We need the body of a small air gripper, 1,200 a year, no heavier than 75 g and at most 18 mm thick. Datum: centre of the rear face, x forward, y across.

- Two jaws, 7.9 thick, swing on hardened 4 x 14 dowels at (40.5, ±13.5), 141 N on each. Their inner edges come to 8.8 from the centreline. Their tails reach x 10.5 and must stop 12.5 from the centreline when open; their heels must stop at x 53.4, near the centreline, when closed.
- Two opposed 11.965 pistons share a cross bore at x 17, at 0.5 MPa. Their seals have a free lip of 12.5 and enter from the sides.
- A 5.5 mm spring crosses at x 48 and pushes on both jaws.
- Mounting: M5 at (4.5, ±12.5) and (36, 0), from either face, or a 12 mm clamp 16 deep behind the rear face.
- Air: M5 stud, 4 deep, in the rear end.

At this size a steel body would weigh about 170 g, so it is 7075-T6: about 60 g, milled from flat bar with the shank turned on it. The block is 52 x 39 x 16 mm, which leaves 2 mm of wall above and below the bore.

The bore is cut to 12.04 mm. A 25 µm hard-anodised coat closes it to 12.015 mm, for 0.05 mm of play, and gives the pistons a hard surface. Each mouth opens in a cone to 12.9 mm, so that the 12.5 mm lip enters without being cut. The side pockets are 13 mm wide to clear that cone, and their floors at 12.5 mm stop the tails. A lip 10 mm wide at x 53.4 stops the heels.

Jaw slots are 8 mm wide. The 4 mm cheeks hold the dowels in 3.98 mm seats. These are plugged during anodising, because the coat would close them to 3.955 mm and make the dowels 0.045 mm tight instead of 0.02 mm. The shank is 11.975 mm once coated, and a 3 mm drilling runs through it from the air port to the middle of the bore.

The part in FreeCAD (millimetres):

```python
"""Body."""

from math import radians, tan

import FreeCAD as App
import Part
from FreeCAD import Vector

PIVOT_X, PIVOT_Y = 40.5, 13.5
BORE_X = 17
BODY_L, BODY_W, BODY_T = 52, 39, 16
LIP_X, LIP_W = 53.4, 10
NOSE_CORNER, NOSE_BEVEL, EDGE_CHAMFER, EDGE_BREAK = 5, 1.8, 1, 0.2
SHANK_D, SHANK_L = 11.95, 16  # for a 12 mm tooling clamp: 12 +0/-0.05 once anodised
SHANK_CHAMFER, SHANK_ROOT_R = 1.2, 0.3
BORE_CUT_D = 12.04  # fine-bored to Ra 0.4; hard anodising closes it to 12.015, the middle of H8
M5 = 5
M5_CORE = 4.2
M5_SINK = 5.8
MOUNT_X, MOUNT_SPAN, MOUNT_RISE = 4.5, 25, 31.5
MOUNTS = [(MOUNT_X, -MOUNT_SPAN / 2), (MOUNT_X, MOUNT_SPAN / 2), (MOUNT_X + MOUNT_RISE, 0)]
PIVOTS = [(PIVOT_X, PIVOT_Y), (PIVOT_X, -PIVOT_Y)]
PIN_SEAT_D, PIN_SINK = 3.98, 4.7  # 0.02 tight on the dowel; plugged during anodising
POCKET_X, POCKET_L, POCKET_W = 19.5, 21, 13
POCKET_FLOOR = 12.5  # from the centreline; the tails' opening stop
SLOT_W = 8
SLOT_X, SLOT_FLOOR = 28, 8.2  # rear end and floor of each jaw's slot
PORT_THREAD_L, PORT_DRILL_L, PORT_SINK, FEED_D = 8, 10, 5.4, 3
SPRING_X, SPRING_WAY_D, SPRING_MOUTH_D = 48, 6.3, 6.8  # cross hole of the return spring and its lead-in
BORE_MOUTH_D, MOUTH_ANGLE = 12.9, 60  # the seal's free lip, 12.5 across, lands on this cone
CROSS_HOLES = [(BORE_X, POCKET_FLOOR, BORE_CUT_D, BORE_MOUTH_D), (SPRING_X, SLOT_FLOOR, SPRING_WAY_D, SPRING_MOUTH_D)]
DRILL_POINT = 140

half_w, half_t = BODY_W / 2, BODY_T / 2


def polygon_face(points):
    return Part.Face(Part.makePolygon(points + points[:1]))


def flank_slot(x, length, width, floor, way):
    """Round-ended slot from x forwards, cut outwards from its floor."""
    r, y = width / 2, way * floor
    rear, front = x + r, x + length - r
    wire = Part.Wire([
        Part.LineSegment(Vector(rear, y, -r), Vector(front, y, -r)).toShape(),
        Part.Arc(Vector(front, y, -r), Vector(front + r, y, 0), Vector(front, y, r)).toShape(),
        Part.LineSegment(Vector(front, y, r), Vector(rear, y, r)).toShape(),
        Part.Arc(Vector(rear, y, r), Vector(rear - r, y, 0), Vector(rear, y, -r)).toShape(),
    ])
    return Part.Face(wire).extrude(Vector(0, way * half_w, 0))


# Block with its nose and lip
plan = polygon_face([Vector(x, y, -half_t) for x, y in (
    (0, -half_w), (BODY_L - NOSE_CORNER, -half_w), (BODY_L, -half_w + NOSE_CORNER),
    (BODY_L, -LIP_W / 2), (LIP_X, -LIP_W / 2), (LIP_X, LIP_W / 2), (BODY_L, LIP_W / 2),
    (BODY_L, half_w - NOSE_CORNER), (BODY_L - NOSE_CORNER, half_w), (0, half_w))])
bevel = NOSE_BEVEL + LIP_X - BODY_L
side = polygon_face([Vector(x, -half_w, z) for x, z in (
    (EDGE_BREAK, -half_t), (LIP_X - bevel, -half_t), (LIP_X, -half_t + bevel), (LIP_X, half_t - bevel),
    (LIP_X - bevel, half_t), (EDGE_BREAK, half_t), (0, half_t - EDGE_BREAK), (0, -half_t + EDGE_BREAK))])
end = polygon_face([Vector(0, y, z) for y, z in (
    (-half_w + EDGE_CHAMFER, -half_t), (half_w - EDGE_CHAMFER, -half_t),
    (half_w, -half_t + EDGE_CHAMFER), (half_w, half_t - EDGE_CHAMFER),
    (half_w - EDGE_CHAMFER, half_t), (-half_w + EDGE_CHAMFER, half_t),
    (-half_w, half_t - EDGE_CHAMFER), (-half_w, -half_t + EDGE_CHAMFER))])
body = plan.extrude(Vector(0, 0, BODY_T))
body = body.common(side.extrude(Vector(0, BODY_W, 0)))
body = body.common(end.extrude(Vector(LIP_X, 0, 0)))

# Shank
shank = Part.makeCylinder(SHANK_D / 2, SHANK_L, Vector(-SHANK_L, 0, 0), Vector(1, 0, 0))
body = body.fuse(shank).removeSplitter()
root = [e for e in body.Edges if isinstance(e.Curve, Part.Circle) and abs(e.CenterOfMass.x) < 1e-4]
body = body.makeFillet(SHANK_ROOT_R, root)
tip = [e for e in body.Edges if abs(e.CenterOfMass.x + SHANK_L) < 1e-4]
body = body.makeChamfer(SHANK_CHAMFER, tip)

# Each flank: the tail's pocket and the jaw's slot
for way in (1, -1):
    body = body.cut(flank_slot(POCKET_X - POCKET_L / 2, POCKET_L, POCKET_W, POCKET_FLOOR, way))
    rim = [e for e in body.Edges
           if abs(e.CenterOfMass.y - way * half_w) < 1e-4
           and abs(e.CenterOfMass.x - POCKET_X) < POCKET_L / 2
           and abs(e.CenterOfMass.z) < POCKET_W / 2 + 0.01]
    body = body.makeChamfer(EDGE_BREAK, rim)
    groove = polygon_face([Vector(POCKET_X, way * y, z) for y, z in (
        (POCKET_FLOOR, -SLOT_W / 2), (half_w - EDGE_BREAK, -SLOT_W / 2),
        (half_w, -SLOT_W / 2 - EDGE_BREAK), (half_w, SLOT_W / 2 + EDGE_BREAK),
        (half_w - EDGE_BREAK, SLOT_W / 2), (POCKET_FLOOR, SLOT_W / 2))])
    body = body.cut(groove.extrude(Vector(BODY_L, 0, 0)))
    body = body.cut(flank_slot(SLOT_X, BODY_L, SLOT_W, SLOT_FLOOR, way)).removeSplitter()

# Cross bore and the spring's way, with a lead-in at both mouths
for x, floor, d, mouth_d in CROSS_HOLES:
    lead = (mouth_d - d) / 2 / tan(radians(MOUTH_ANGLE / 2))
    body = body.cut(Part.makeCylinder(d / 2, 2 * floor, Vector(x, -floor, 0), Vector(0, 1, 0)))
    for way in (1, -1):
        body = body.cut(Part.makeCone(d / 2, mouth_d / 2, lead, Vector(x, way * (floor - lead), 0), Vector(0, way, 0)))

# Air port and feed to the middle of the bore
point = (M5_CORE - FEED_D) / 2 / tan(radians(DRILL_POINT / 2))
port = polygon_face([Vector(x - SHANK_L, y, 0) for x, y in (
    (0, 0), (SHANK_L + BORE_X, 0), (SHANK_L + BORE_X, FEED_D / 2), (PORT_DRILL_L + point, FEED_D / 2),
    (PORT_DRILL_L, M5_CORE / 2), (PORT_THREAD_L, M5_CORE / 2), (PORT_THREAD_L, M5 / 2),
    ((PORT_SINK - M5) / 2, M5 / 2), (0, PORT_SINK / 2))])
body = body.cut(port.revolve(Vector(0, 0, 0), Vector(1, 0, 0), 360))

# Mounting threads and dowel seats, countersunk on both faces
for spots, d, sink_d in ((MOUNTS, M5, M5_SINK), (PIVOTS, PIN_SEAT_D, PIN_SINK)):
    for x, y in spots:
        body = body.cut(Part.makeCylinder(d / 2, BODY_T, Vector(x, y, -half_t)))
        for way in (1, -1):
            body = body.cut(Part.makeCone(sink_d / 2, 0, sink_d / 2, Vector(x, y, way * half_t), Vector(0, 0, -way)))

result = body.removeSplitter()
Part.show(result)
```
